Beside a conveyor belt, a 3 mm plastic sheet closes the gap through which bottles could fall. It needs brackets from the conveyor's rail.

Measure from the rail's inner face, and upward from its centre line.
- Rail: 20 × 20 mm slotted aluminium, with a slot for M5 nuts along the centre of that face.
- Sheet: underside 92 mm up. Its two 3.4 mm holes lie 10 and 50 mm from the face.
- The belt's rods pass 64 mm from the face.
- A 7 mm screw head, worked with a key, sits 22.5 mm up and 10 mm behind the face, over the rail.
- Worst load: 20 N down on the sheet's inner edge, 72 mm from the face.
- Wet with sea water. Four a year.

It is an upside-down L: a post up from the rail and an arm under the sheet. I print it solid in PETG, lying on its side, so that the layers run round the corner instead of across it.

The arm reaches 58 mm, which covers the far screw and stays 6 mm from the belt's rods. It is 22 deep at the root and 13 at the tip. One M5 screw holds the 11 mm post to the rail. A single screw would let it turn, so a 4 mm ledge sits on the rail's top.

The ledge stays 6.9 mm from the screw head, and above it the post steps 1 mm clear of the face. At the screw hole, 20 N × 72 mm on 14.5 × 11² / 6 = 292 mm³ gives 5 MPa. The sheet's tapping screws go into 2.3 mm pilots 11 deep.

CAD program (CadQuery, mm):

```python
"""Bracket for the sheet. On the conveyor rail's inner face, which is z = 0; y points up from the rail's centre line. Its ledge sits on the rail's top and keeps it upright, and its post stands back from the key of the screw over the rail."""

import cadquery as cq

RAIL = 20
HALF = RAIL / 2
M5_HOLE = 5.5
TAPPING_PILOT = 2.3
WALL = 5
STRAP_WIDE = 20
SIDE_Y = 205
INNER_Y = SIDE_Y - HALF
RAIL_W = -54
SUPPORT_W = 33
SPACER = 10
GUARD_PILOT = 11
SKIRT_GAP = 1
SKIRT_W = SUPPORT_W + SPACER / 2
SKIRT_SCREW_YS = (145, 185)
SKIRT_POST, SKIRT_LEDGE, SKIRT_REACH, SKIRT_ARM = 11, 4, 58, (13, 22)  # the arm's depth at its tip and at its root

top, (tip, root) = SKIRT_W - RAIL_W, SKIRT_ARM
back = [(-HALF, 0), (HALF, 0), (HALF, -SKIRT_LEDGE), (HALF + SKIRT_LEDGE, -SKIRT_LEDGE), (HALF + 2 * SKIRT_LEDGE, SKIRT_GAP), (top, SKIRT_GAP)]
outline = [*back, (top, SKIRT_REACH), (top - tip, SKIRT_REACH), (top - root, SKIRT_POST), (-HALF, SKIRT_POST)]

part = (
    cq.Workplane("YZ")
    .polyline(outline)
    .close()
    .extrude(STRAP_WIDE / 2, both=True)
    .edges(cq.selectors.NearestToPointSelector((0, top - root, SKIRT_POST)))
    .fillet(WALL)
)
rail_hole = cq.Workplane("XY").circle(M5_HOLE / 2).extrude(SKIRT_POST)
pilots = (
    cq.Workplane("XZ", origin=(0, top, 0))
    .pushPoints([(0, INNER_Y - y) for y in SKIRT_SCREW_YS])
    .circle(TAPPING_PILOT / 2)
    .extrude(GUARD_PILOT)
)

result = part.cut(rail_hole).cut(pilots)
```
